- Sliding latch of a hand-operated tool changer; 1,200 a year.
- Datum: mounting face z = 0, changer's axis x = y = 0, user at -y.
- Housing: pocket 21.1 wide from z = -3 to -10.8, front wall at y = -25.7, under ledges 16.4 apart. A notch 12 wide and 6 deep opens through the 27.5 mm radius rim.
- Tool's bar: 15.4 wide, y = -19.3 to -16.1, on a stem 9 wide behind it. Its top falls 6° toward +y from z = -6; its rear lower edges are bevelled.
- Tool's spigot: 31 across, down to z = -6 above the bar's stem. Two pockets 8 across at (±7, -15.2), up to z = -2.6, take the noses as they open.
- A 3 mm spring in a 4 mm channel below the pocket pushes toward -y from y = -22.2 with 8 N. Travel toward +y ends at 2.6 mm.
- M5 countersunk screws at (±11.1, -11.1) go in after the latch.
- Holds 2.1 kN of lift; must click shut by itself and not release when pressed flush.

The latch must hold 2.1 kN on a small bar, so I mill it from 420 and harden it to 48 HRC. It is a frame round the bar, with two noses that reach over the bar on either side of the stem. The frame slides under the ledges, which take the lift and stop it tipping.

The noses overlap the bar by 2.2 mm. The button stands 1.5 mm proud, so it frees the tool only when pushed 0.7 mm below the rim. Their undersides follow the bar's 6° slope. Its tangent, 0.105, is below the friction I expect between steel faces, so lift does not drive the latch back. In front there is 0.8 mm of spare travel, which takes up 0.08 mm of height as the parts wear.

A 40° ramp on the noses lets the arriving bar push them aside. A small keel below reaches into the channel for the spring, and rounded cuts in the arms let the M5 heads past.

The model, in FreeCAD:

```python
"""Latch button. Pushed toward +y, its two noses leave the hook plate's bar."""

import math
import FreeCAD as App
import Part
from FreeCAD import Vector

SUNK_HEAD = 2.24  # ISO 10642, times the thread
ISO_PCD = 31.5
ISO_SCREW = 5
CHANGER_D = 55
CHANGER_H = 15
CHANGER_DEPTH = 10.8
BLUE_SPIGOT_L = 6
NOTCH_W = 12
NOTCH_DEPTH = 6
HOOK_NOSE = 19.3
WEDGE = 6
LATCH_W, LATCH_FRONT, LATCH_BACK, LATCH_TOP, LATCH_CORNER_R = 21, 24.9, 14.6, 3, 5
LATCH_WINDOW_W, LATCH_WINDOW, NOSE_GAP, NOSE_TIP, LATCH_RAMP = 16.2, 22.2, 9.8, 18.3, 40
LATCH_SPARE = 0.8
LATCH_PLAY = 0.1
BUTTON_TOP, BUTTON_RELIEF_D, BUTTON_PROUD = 0.5, 2.8, 1.5  # the noses let go only when the button is pushed 0.7 inside the rim
KEEL_W = 3.6
KEEL_L = 2
KEEL_R = 1


def polar(radius, angle, about=(0, 0)):
    return about[0] + radius * math.cos(math.radians(angle)), about[1] + radius * math.sin(math.radians(angle))


def circle_of(diameter, count, start=45):
    return [polar(diameter / 2, start + 360 * k / count) for k in range(count)]


def both(*points):
    """Each point and its twin across the centre line."""
    return [(side * x, y) for x, y in points for side in (1, -1)]


def tan(angle):
    return math.tan(math.radians(angle))


ISO_HOLES = circle_of(ISO_PCD, 4)


def outline(corners, mirrored=False):
    """A polygon through (x, y, corner radius), counter-clockwise; mirrored: the corners are its right half."""
    corners = list(corners) + ([(-x, y, r) for x, y, r in reversed(corners)] if mirrored else [])
    points = [Vector(x, y, 0) for x, y, _ in corners]
    bends = []
    for k, (_, _, radius) in enumerate(corners):
        corner = points[k]
        if radius:
            before = (points[k - 1] - corner).normalize()
            after = (points[(k + 1) % len(points)] - corner).normalize()
            half = before.getAngle(after) / 2
            reach = radius / math.tan(half)
            middle = corner + (before + after).normalize() * (radius / math.sin(half) - radius)
            bends.append((corner + before * reach, middle, corner + after * reach))
        else:
            bends.append((corner, corner, corner))
    edges = []
    for k, (start, middle, end) in enumerate(bends):
        if corners[k][2]:
            edges.append(Part.Arc(start, middle, end).toShape())
        edges.append(Part.LineSegment(end, bends[(k + 1) % len(bends)][0]).toShape())
    return Part.Face(Part.Wire(edges))


def slab(face, low, high):
    """The outline as a solid between two heights."""
    return face.translated(Vector(0, 0, low)).extrude(Vector(0, 0, high - low))


def holes(points, diameter, start, end):
    """Cylinders to cut away, between two heights."""
    return [Part.makeCylinder(diameter / 2, abs(end - start), Vector(x, y, min(start, end))) for x, y in points]


def wedge_at(y):
    """The height of the slope on which hook bar and latch meet."""
    return y, -BLUE_SPIGOT_L - (y + HOOK_NOSE) * tan(WEDGE)


def latch_outline(width, front, corner):
    """Reaches from this far in front back to the middle."""
    return outline([(width / 2, -front, corner), (width / 2, 0, 0)], mirrored=True)


bottom, tip = LATCH_PLAY - CHANGER_DEPTH, wedge_at(-NOSE_TIP)

latch = slab(latch_outline(LATCH_W, LATCH_FRONT, LATCH_CORNER_R), bottom, -LATCH_TOP)
latch = latch.cut(Part.makeBox(LATCH_W + 2, LATCH_BACK + 1, -bottom + 2, Vector(-LATCH_W / 2 - 1, -LATCH_BACK, bottom - 1)))
latch = latch.cut(slab(latch_outline(LATCH_WINDOW_W, LATCH_WINDOW, 1.5), bottom, 0))

# noses: the wedge below, and in front the ramp that the tool comes down on
profile = [tip, wedge_at(-LATCH_BACK), (-LATCH_BACK, -LATCH_TOP), (tip[0] - (tip[1] + LATCH_TOP) * tan(LATCH_RAMP), -LATCH_TOP)]
profile = [Vector(-LATCH_WINDOW_W / 2, y, z) for y, z in profile]
noses = Part.Face(Part.makePolygon(profile + profile[:1])).extrude(Vector(LATCH_WINDOW_W, 0, 0))
noses = noses.cut(slab(latch_outline(NOSE_GAP, LATCH_WINDOW, 0), bottom, 0))
latch = latch.fuse(noses).removeSplitter()

button = [(NOTCH_W / 2 - LATCH_PLAY, -CHANGER_D / 2 - BUTTON_PROUD, 1.5), (NOTCH_W / 2 - LATCH_PLAY, -LATCH_WINDOW, 0)]
latch = latch.fuse(slab(outline(button, mirrored=True), 2 * LATCH_PLAY - NOTCH_DEPTH, -BUTTON_TOP)).removeSplitter()
latch = latch.cut(holes(both((NOTCH_W / 2 + 1.2, 0.4 - LATCH_FRONT)), BUTTON_RELIEF_D, 0, bottom))  # corner reliefs
latch = latch.cut(holes([(x, y + LATCH_SPARE) for x, y in ISO_HOLES], SUNK_HEAD * ISO_SCREW + 2 * LATCH_PLAY, 0, bottom))  # the housing's M5 screws go in past its arms

keel = [(KEEL_W / 2, -LATCH_WINDOW - KEEL_L, KEEL_R), (KEEL_W / 2, -LATCH_WINDOW, 0)]
latch = latch.fuse(slab(outline(keel, mirrored=True), bottom + CHANGER_DEPTH - CHANGER_H + LATCH_PLAY, bottom)).removeSplitter()

result = latch
Part.show(result)
```
